Inside each flank of an aircraft, one block ties the wing's fittings to the main frames. The datum is the axis of the wing's carbon sleeve.

- Sleeve: 22 mm across, running spanwise.
- Rubber sleeve of an electric socket: 15 mm across, 38.1 mm aft, 0.2 mm up.
- Wing locating pin: 7.94 mm across, 69.8 mm aft, 5.3 mm down. It sticks out through the skin and must stay square.
- Two plywood frames, 3 mm thick and 25.4 mm apart, stand on either side of the sleeve. Each has a slot 30.2 mm high, level with the sleeve, open outboard and reaching 17.2 mm in from the skin.
- Loads: 260 N upward at the sleeve, 65 N up or down at the pin, 24.4 mm outboard of the skin's inner face, with a safety factor of 1.5.
- One shape for both sides, if possible. 120 a year.

Three bores must keep their places to each other, so they belong in one piece. Powder-printed PA12 gives that without tools, and a shape that is symmetrical about its middle serves both flanks.

An 8 mm web, 30 mm high, slides into both frame slots from outboard. It bears on 8 x 3 = 24 mm² of plywood in each. The pin lies far behind the frames, so the rear one takes the most: (260 x 14.3 + 65 x 84.1) / 28.4 = 323 N, with levers from the middle of the front frame. That is 13.5 MPa, or 20 with the safety factor, about what birch plywood bears on edge across its face grain. So the adhesive must share the load: inboard of the web, the block gives it one face of 9 x 30 = 270 mm² on the front frame and two on the rear one, fore and aft. Those two alone would carry the rear frame's load at 0.9 MPa, safety factor included.

Between the frames the block widens to 26 mm along the sleeve. Its walls fore and aft of the 22.1 mm bore are only about 1.5 mm. The frames back them inboard of the web; outboard of it the slots are open and the walls stand bare, but the load is upward, where the bore has almost 4 mm over it.

Behind the frames the web drops to 13 mm in height beyond the socket. Bosses 26 mm long carry socket and pin, and that length lines the pin up in its bore. It doesn't keep the pin square under load: 65 N, 37.5 mm outboard of the web's middle, is 2.4 N m, which would twist an 8 mm web by about 3° if the wing gave the pin no help. So the web is 26 mm wide all the way from the rear frame to the pin, which leaves about 0.5° and adds some 14 g to the block.

CAD program (build123d, mm):

```python
"""Root block. Between the main frames and behind the rear one; x = 0 is its middle.

y runs aft and z up from the aircraft's origin: the sleeve's axis lies at y = 850.1, z = 410.7.
"""

from build123d import *

UP = (Align.CENTER, Align.CENTER, Align.MIN)
WING_AT, INCIDENCE = (0, 780, 411), 3.5  # the leading edge at the centre line
PLY = 3
PLAY = 0.1
PIVOT_Y = 850
POST = 25.4
MAIN_FRAME = POST / 2
SPAR = (22, 20)
SPAR_AT = (70, 4)
PLUG_SLEEVE = 15
PLUG_AT = (108, 6.5)
PIN_AT = (140, 3)
PIN_D = 8
ROOT_BLOCK = (26, 8, 30)


def at(place, *point):
    """A point of that frame, in the product."""
    return tuple(round(v, 3) for v in (place * Pos(*point)).position)


WING_FRAME = Location(WING_AT, (-INCIDENCE, 0, 0))
SPAR_YZ, PLUG_YZ, PIN_YZ = (at(WING_FRAME, 0, *point)[1:] for point in (SPAR_AT, PLUG_AT, PIN_AT))


def boss(d, start, end, mode=Mode.ADD):
    run = Vector(end) - Vector(start)
    with Locations(Plane(start, z_dir=run)):
        Cylinder(d / 2, run.length, align=UP, mode=mode)


def bore(d, start, end):
    boss(d, start, end, Mode.SUBTRACT)


def block(low, high, mode=Mode.ADD):
    with Locations((Vector(low) + Vector(high)) / 2):
        Box(*(abs(b - a) for a, b in zip(low, high)), mode=mode)


wide, web, high = ROOT_BLOCK
low, top = SPAR_YZ[1] - high / 2, SPAR_YZ[1] + high / 2
with BuildPart() as root:
    block((-web / 2, PIVOT_Y - MAIN_FRAME - PLY, low), (web / 2, PLUG_YZ[0], top))
    # behind the rear frame the web is as wide as the bosses, so that the pin's load hardly twists it
    block((-wide / 2, PIVOT_Y + MAIN_FRAME + PLY + PLAY, low), (wide / 2, PLUG_YZ[0], top))
    block((-wide / 2, PLUG_YZ[0], PIN_YZ[1] - 6), (wide / 2, PIN_YZ[0], PIN_YZ[1] + 7))
    block((-wide / 2, PIVOT_Y - MAIN_FRAME + PLAY, low), (wide / 2, PIVOT_Y + MAIN_FRAME - PLAY, top))
    for (y, z), d in ((PLUG_YZ, PLUG_SLEEVE + 5), (PIN_YZ, PIN_D + 7)):
        boss(d, (-wide / 2, y, z), (wide / 2, y, z))
    for (y, z), d in ((SPAR_YZ, SPAR[0]), (PLUG_YZ, PLUG_SLEEVE), (PIN_YZ, PIN_D)):
        bore(d + 0.1, (-wide, y, z), (wide, y, z))

result = root.part
```
